Four lines run loose through each hollow arm of a petrol aircraft and would rattle and chafe. We want something light inside the tube, near each end, to hold them still and keep the petrol hose away from the starter leads.

The tube's bore is 77 mm. Measured from its axis (across, up), the lines are: harness 7 mm thick at (0, 16), starter leads 5 mm thick at (−2, −22) and (−14, −22), and petrol hose 8 mm thick at (20, −8).

The looms arrive finished, with plugs that will not go through a hole of the lead's size. The guide is pushed in by hand, 70 mm deep, and must stay there while the engine shakes the arm at about 100 Hz. It carries only the lines' weight. There are two to an arm: 720 a year.

A foam disc suits a part that weighs almost nothing, must grip by itself and cannot chafe a hose. It is 6 mm thick and 80 mm across, 3 mm more than the bore, so it is squeezed on the way in and holds by friction.

Each hole is 0.5 mm smaller than its line: 6.5 mm for the harness, 4.5 mm for each starter lead, 7.5 mm for the petrol hose. The foam closes on them and stops the rattle. The hose stays about 20 mm clear of the nearest starter lead.

Since the plugs cannot pass through, a slit 3.1 mm wide runs from the rim to every hole. The line is pressed in sideways, and the tube then keeps the slit from opening.

Outline, holes and slits all go straight through, so one steel-rule die cuts the whole guide in a stroke. At 720 a year that cheap tool pays for itself quickly.

The model, in OpenSCAD:

```openscad
// Lead guide.

$fn = 96;

ARM_D = 80;
BRANCH_HOSE = [4.5, 8];
ARM_LEADS = [  // across, up, diameter
    [0, 16, 7],                // harness
    [-2, -22, 5],              // starter
    [-14, -22, 5],             // starter
    [20, -8, BRANCH_HOSE[1]],  // fuel
];
GUIDE_T = 6;
SLIT_W = 3.1;  // the finished looms are pushed in from the rim

module lead_hole(at, d) {
    translate(at) circle(d = d);
}

module slit(start, end) {
    hull()
        for (p = [start, end])
            translate(p) circle(d = SLIT_W);
}

linear_extrude(GUIDE_T)
    difference() {
        circle(d = ARM_D, $fn = 360);
        for (lead = ARM_LEADS) {
            at = [lead[0], lead[1]];
            lead_hole(at, lead[2] - 0.5);
            slit(at, at / norm(at) * (ARM_D / 2 + 1));
        }
    }
```
